Three charging leads must leave a wet pocket and enter a dry control box. This part closes the pocket's rear end and carries the leads' sealed exits.

- The pocket is a steel tube, 63.5 mm wide and 88.9 mm high outside, with a 3 mm wall. Its centre is the datum; x to the right and y up, seen from the front.
- The socket's rear end stands 33 mm ahead of this part. Its leads start at x 4: plus at y 16, minus at y −8, pilot at y −16.
- Plus and minus leads are 7 mm thick and use M16 × 1.5 cable glands, 19 mm across flats. The pilot lead is 5 mm and uses an M12 × 1.5 gland, 15 mm across flats. Gland threads are 8 mm long.
- Glands are fitted from the box side. No hand or spanner fits inside the pocket.
- The joint to the tube must be watertight.
- Build 40 a year.

Nobody can hold a lock nut inside the pocket, so the plate itself must be the nut. That sets its thickness: 7.9 mm of S235 gives the glands about five turns of 1.5 mm pitch, nearly their full thread. A thin sheet would need welded nuts.

The plate is laser cut, 73.5 × 98.9 mm. It stands 5 mm beyond the tube all round, which gives a ledge for a continuous fillet weld. The threads are tapped after welding, so heat can't distort them.

All three holes lie at x 4, straight behind the socket. They stand at y 24 and −4 for the M16 glands and −30 for the M12. The order follows the socket's leads, so none cross. The spacing of 28 and 26 mm leaves about 6 mm between the glands' hexagons.

The part in CadQuery (millimetres):

```python
"""Pocket back."""

import cadquery as cq

T_DECK = 7.94
WINDOW_X = 234
WINDOW_W = 40
SOCKET_W = 22
SOCKET_X = WINDOW_X + WINDOW_W / 2 - 1
POCKET_X = 238
POCKET_W = 63.5
POCKET_H = 88.9
POCKET_R = 6
POCKET_GLAND_X = SOCKET_X - SOCKET_W / 2 - POCKET_X
POCKET_GLANDS = {"plus": (24, 16), "minus": (-4, 16), "pilot": (-30, 12)}  # height, thread

part = (
    cq.Workplane("XY")
    .box(POCKET_W + 10, POCKET_H + 10, T_DECK, centered=(True, True, False))
    .edges("|Z")
    .fillet(POCKET_R)
)
for z, m in POCKET_GLANDS.values():
    part = (
        part.faces(">Z")
        .workplane(origin=(0, 0, T_DECK))
        .pushPoints([(POCKET_GLAND_X, z)])
        .hole(m)
    )

result = part
```
